Four thin cables run through a hollow shaft that turns 150° each way. They must twist inside the shaft only, so they have to be held still on either side of it. One design should serve both places, which makes 300,000 a year.

The cables are 0.8 mm across and lie side by side at 0.82 mm pitch against a flat surface. Take that surface, at the middle of the cables, as datum.

- Place one: the floor of a moulded groove 6.24 mm wide. A metal plate lies 2.95 mm from the floor.
- Place two: a flat aluminium plate with a land 9.2 mm wide between two windows. A circuit board lies 3.4 mm away.

The cables are already laid, with their plugs on, when the part is fitted. Their insulation must not be cut or crushed. Indoor use.

The plugs are already on, so the clamp has to go over the cables from the side: a saddle with an open slot. Soft EPDM grips without cutting the insulation, and it is pressed in a simple mould whose core forms the slot.

Four cables side by side measure 3 × 0.82 + 0.8 = 3.26 mm. The slot is 3.3 mm wide, which keeps them flat and in order. Its depth sets the pinch on the 0.8 mm cables, which is the saddle's only grip. A slot 0.75 mm deep would pinch them by only 0.05 mm. A layer of adhesive 0.05 mm thick under the feet uses that up, and moulded rubber varies by about 0.1 mm, so the cables could lie up to 0.1 mm loose. The slot is therefore 0.6 mm deep: the pinch is 0.8 − 0.6 − 0.05 = 0.15 mm, and between 0.05 and 0.25 mm with the rubber's spread. The feet are bonded with cyanoacrylate and held down until it sets, because a sticky film would creep under the rubber's steady push. It is a gel, which doesn't run in among the cables.

The saddle is 6 mm wide, leaving two feet of 1.35 × 3 mm for adhesive. It fits the 6.24 mm groove with 0.12 mm on each side, and so locates itself there. At 1.8 mm high, on its adhesive and bowed a little by the cables, it stays about 1 mm clear of the metal plate there. The outer sides have 2° of draft.

The model, in CadQuery:

```python
"""Cable clamp."""

import cadquery as cq

CLAMP = (3, 6, 1.8)
CLAMP_SLOT = (3.3, 0.6)  # shallower than the 0.8 cables, so that it pinches them


def make_cable_clamp():
    """A soft saddle that is stuck over the laid cables, one on each side of the pan shaft, so that they twist in the shaft only. Its feet lie on z = 0."""
    outline = cq.Sketch().rect(CLAMP[1], CLAMP[0]).vertices().fillet(0.5)
    clamp = cq.Workplane("YX").placeSketch(outline).extrude(CLAMP[2], taper=2)
    slot = (
        cq.Workplane("XY")
        .workplane(offset=-CLAMP_SLOT[1])
        .box(2 * CLAMP[0], CLAMP_SLOT[0], CLAMP_SLOT[1], centered=(True, True, False))
    )
    return clamp.cut(slot)


result = make_cable_clamp()
```
